The drone's spray lance tilts in a nylon fork, on one short pivot at each side. Design the bush that forms this pivot. Datum is the side face of the lance's knuckle, which has an M4 thread on the pivot axis. The fork's nylon cheek begins 0.3 mm from that face and is 6 mm thick; its hole will be drilled 0.1 mm larger than your bush. Outside the cheek there is a round recess of 13 mm. The bush must be fixed to the knuckle and turn in the cheek, through 90 degrees, all day, in dust. If the lance drops on its stop without power, we estimate 300 N on each pivot. Nothing may reach into the knuckle, since powder flows through it. That makes 60 a year.

A bare screw would turn with its thread in the nylon and file the hole open. The bush gives it a smooth journal instead, and an M4 screw clamps it hard against the knuckle, so it can't unscrew as the lance tilts.

To be clamped it must be longer than the cheek's outer face is far: 6.6 mm against 6.3 mm. That leaves 0.3 mm of end play under the flange. The bore is 4.2 mm for the screw and the journal 6 mm, so the wall is 0.9 mm. At 300 N the pressure on the cheek is 300 / (6 × 6) = 8 MPa, which nylon can take. The flange, 12 mm by 1 mm, sits in the recess and keeps the cheek from spreading.

Stainless steel 303 resists damp powder and turns easily from bar. A 0.3 mm chamfer leads the journal into its hole.

CAD program (CadQuery, mm):

```python
"""Pivot bush."""

import cadquery as cq

CLEAR = {2: 2.2, 2.2: 2.4, 2.5: 2.7, 3: 3.2, 4: 4.2}
PIVOT_BUSH = (6, 6.6, 12, 1, CLEAR[4])


def flanged_bush(journal, length, flange, thickness, bore):
    return (
        cq.Workplane("XZ")
        .polyline([
            (bore / 2, 0),
            (journal / 2 - 0.3, 0),
            (journal / 2, 0.3),
            (journal / 2, length),
            (flange / 2, length),
            (flange / 2, length + thickness),
            (bore / 2, length + thickness),
        ])
        .close()
        .revolve(360, (0, 0, 0), (0, 1, 0))
    )


result = flanged_bush(*PIVOT_BUSH)
```
